- Job: close the rear end of a servo motor's frame, hold the rear bearing and carry the encoder with its cover.
- Datum: the frame's rear face; plus is rearward.
- Frame: register bore 119, 6.5 deep; M5 threads at (35.5, 58) and its three quarter turns. Its corners are notched so that M8 screws on a 145 circle can be reached from behind; keep them open.
- Bearing 20 x 47 x 14, from -6 to 8. Its outer ring must slide, pushed forward by a wave washer that needs 1.5.
- Shaft behind the bearing: 14 across.
- Encoder feet: two M3 on a 59 circle, at 32° and 212°, on a face at 15.
- Encoder cover: 78.4 bore, four M4 on a 93 circle from 32°, on the same face.
- 330 N radial at the bearing; water jets outside.
- Yearly need: 10,000.

The bearing load is small, so sealing and alignment shape this part. A356 from a gravity die gives a ribbed shell, and turning gives the fits.

The seat is 47.02 across and ends at 9.5. That leaves the 1.5 for the wave washer and lets the ring slide as the frame warms. A 32 mm hole passes the shaft and leaves a floor for the washer.

The 4 mm web lies at the rear, level with the encoder's face. Four ribs 4 wide run from the hub at 32° and its quarter turns, in line with the cover screws. Bosses on the inside give the M3 and M4 holes depth while keeping them blind, so no water follows the threads.

A 118.92 spigot with an O-ring groove centres the shield. On the back a 77.8 pilot, 2.5 high, centres the cover with 0.3 clearance all round. The outline repeats the notched corners, and four triangular pockets save metal.

The part in CadQuery (millimetres):

```python
"""Rear shield. z runs rearward from the motor's mounting face, so the frame's rear face, the brief's datum, is at z = 152."""

import cadquery as cq
from math import cos, radians, sin, tan

SQUARE = 130
HALF = SQUARE / 2
STOCK = 0.5  # left on the castings for machining
DRAFT = 1.2
FLANGE_T = 15
WEB = 4
RIB_W = 4
TIE = (35.5, 58)  # one of the four M5 screws that hold each end to the frame
REAR_BEARING, REAR_BEARING_Z = (20, 47, 14), 146  # 6204
REAR_BEARING_END = REAR_BEARING_Z + REAR_BEARING[2]
SEAT_PLAY = 0.02
SPRING_GAP = 1.5
FRAME_L = 137
FRAME_END = FLANGE_T + FRAME_L
BAND, NOTCH = 41, 49.5  # half width of each side between the notches; where the notch's slope begins
REGISTER_D, SPIGOT_L, SPIGOT_BORE, SPIGOT_PLAY = 119, 6, 110, 0.08
O_GROOVE_D, O_GROOVE_W, O_GROOVE_AT = 116.6, 2, 3
SHIELD_T = 15
SHIELD_END = FRAME_END + SHIELD_T
REAR_HUB_D, REAR_HUB_Z, REAR_THROAT_D = 56, 145, 32
COVER_PILOT_D, COVER_PILOT_H = 77.8, 2.5
COVER_PCD = 93
COVER_ANGLE = 32
TETHER_PCD = 59
CLEAR = {3: 3.4, 4: 4.5, 5: 5.5}
PITCH = {3: 0.5, 4: 0.7, 5: 0.8, 6: 1}


def polar(radius, angle):
    return radius * cos(radians(angle)), radius * sin(radians(angle))


def turned(point, angle):
    x, y, *rest = point
    c, s = polar(1, angle)
    return (c * x - s * y, s * x + c * y, *rest)


def fourfold(*points):
    return [turned(p, 90 * k) for k in range(4) for p in points]


def outline(corners, path):
    """A closed wire on the workplane path through corners (u, v) or (u, v, fillet radius)."""
    points = [cq.Vector(*c[:2]) for c in corners]
    for k, (point, corner) in enumerate(zip(points, corners)):
        start = point
        if len(corner) == 3:
            back = (points[k - 1] - point).normalized()
            on = (points[(k + 1) % len(points)] - point).normalized()
            half = back.getAngle(on) / 2
            leg, rise = corner[2] / tan(half), corner[2] / sin(half) - corner[2]
            start = point + back * leg
        path = path.lineTo(start.x, start.y) if k else path.moveTo(start.x, start.y)
        if len(corner) == 3:
            path = path.threePointArc(point + (back + on).normalized() * rise, point + on * leg)
    return path.close()


def revolved(corners):
    """Body of revolution about z from its half section (radius, z)."""
    return outline(corners, cq.Workplane("XZ")).revolve(360, (0, 0, 0), (0, 1, 0))


def level(z):
    return cq.Workplane("XY", origin=(0, 0, z))


def around(body, start=0):
    """Four copies of a body, a quarter turn apart."""
    return [body.rotate((0, 0, 0), (0, 0, 1), start + 90 * k) for k in range(4)]


def placed(shape, points, z):
    return level(z).pushPoints(points).eachpoint(lambda loc: shape.moved(loc))


def tapped_hole(d, thread, drilled):
    """The room of a blind tapped hole, from z = 0 downward."""
    core = (d - PITCH[d]) / 2
    return revolved([(0, 0), (d / 2, 0), (d / 2, -thread), (core, -thread), (core, -drilled),
                     (0, -drilled - core * tan(radians(20)))]).val()


TIES = fourfold(TIE)
COVER_BOLTS = fourfold(polar(COVER_PCD / 2, COVER_ANGLE))
TETHER_BOLTS = [polar(TETHER_PCD / 2, COVER_ANGLE + a) for a in (0, 180)]
CROSS = fourfold((HALF, BAND, 0.8), (NOTCH, BAND, 1), (BAND, NOTCH, 1), (BAND, HALF, 0.8))
M3_BLIND = (3, 7, 9)
M4_BLIND = (4, 9.8, 11.5)


def spigot_cut(face, way):
    """What the lathe takes off round a spigot that leaves the face at this z along way (1 or -1)."""
    r, near, far = (REGISTER_D - SPIGOT_PLAY) / 2, O_GROOVE_AT - O_GROOVE_W / 2, O_GROOVE_AT + O_GROOVE_W / 2
    steps = [(SQUARE, 0), (r, 0), (r, near), (O_GROOVE_D / 2, near), (O_GROOVE_D / 2, far), (r, far),
             (r, SPIGOT_L - 0.5), (r - 1, SPIGOT_L + 0.5), (SQUARE, SPIGOT_L + 0.5)]
    return revolved([(radius, face + way * z) for radius, z in steps])


def rear_shield_casting():
    front, rear, floor = FRAME_END - STOCK, SHIELD_END + STOCK, SHIELD_END - WEB
    spigot, bore, hub, tip = REGISTER_D / 2 + STOCK, SPIGOT_BORE / 2, REAR_HUB_D / 2, FRAME_END - SPIGOT_L
    seat, pilot, top = REAR_BEARING[1] / 2 - STOCK, COVER_PILOT_D / 2 + STOCK, SHIELD_END + COVER_PILOT_H
    bottom = REAR_BEARING_END + SPRING_GAP - STOCK
    casting = outline(CROSS, level(front)).extrude(rear - front, taper=DRAFT)
    casting = casting.cut(level(REAR_HUB_Z).circle(bore + 0.2).extrude(2 * SHIELD_T))
    casting = casting.union(revolved([
        (seat, REAR_HUB_Z), (hub, REAR_HUB_Z), (hub + 0.7, floor, 2), (bore - 0.8, floor, 2), (bore, tip), (spigot, tip),
        (spigot + 0.2, front), (bore + 1, front), (bore + 1, rear), (pilot + 0.2, rear), (pilot, top), (pilot - 3, top),
        (pilot - 3.4, SHIELD_END, 0.8), (REAR_THROAT_D / 2, SHIELD_END), (REAR_THROAT_D / 2 + 0.4, bottom), (seat - 0.7, bottom, 1)]))
    rib = outline([(-RIB_W / 2, floor + 1), (0.5 - RIB_W / 2, FRAME_END + 2, 1), (RIB_W / 2 - 0.5, FRAME_END + 2, 1),
                   (RIB_W / 2, floor + 1)], cq.Workplane("YZ", origin=(hub - 1, 0, 0))).extrude(bore - hub + 2)
    for copy in around(rib, COVER_ANGLE):
        casting = casting.union(copy)
    boss = cq.Solid.makeCone(3.7, 4.3, floor - FRAME_END)
    casting = casting.union(placed(boss, COVER_BOLTS + TETHER_BOLTS, FRAME_END + 1))
    corner_core = outline([(HALF - 2.8, BAND - 2.8, 2), (44, BAND - 2.8, 1.8), (HALF - 2.8, 10, 1.8)],
                          level(rear)).extrude(WEB - SHIELD_T, taper=3)
    for copy in around(corner_core):
        casting = casting.cut(copy)
    return casting


casting, m3, m4 = rear_shield_casting(), tapped_hole(*M3_BLIND), tapped_hole(*M4_BLIND)
seat, pilot, top = (REAR_BEARING[1] + SEAT_PLAY) / 2, COVER_PILOT_D / 2, SHIELD_END + COVER_PILOT_H
shield = (
    casting
    .cut(spigot_cut(FRAME_END, -1))
    .cut(revolved([(SQUARE, SHIELD_END), (pilot, SHIELD_END), (pilot, top - 0.5), (pilot - 1, top + 0.5), (SQUARE, top + 0.5)]))
    .cut(revolved([(0, REAR_HUB_Z - 0.5), (seat + 1, REAR_HUB_Z - 0.5), (seat, REAR_HUB_Z + 0.5),
                   (seat, REAR_BEARING_END + SPRING_GAP), (0, REAR_BEARING_END + SPRING_GAP)]))
    .cut(level(REAR_HUB_Z).pushPoints(TIES).circle(CLEAR[5] / 2).extrude(2 * SHIELD_T))
    .cut(placed(m4, COVER_BOLTS, SHIELD_END))
    .cut(placed(m3, TETHER_BOLTS, SHIELD_END))
)

result = shield
```
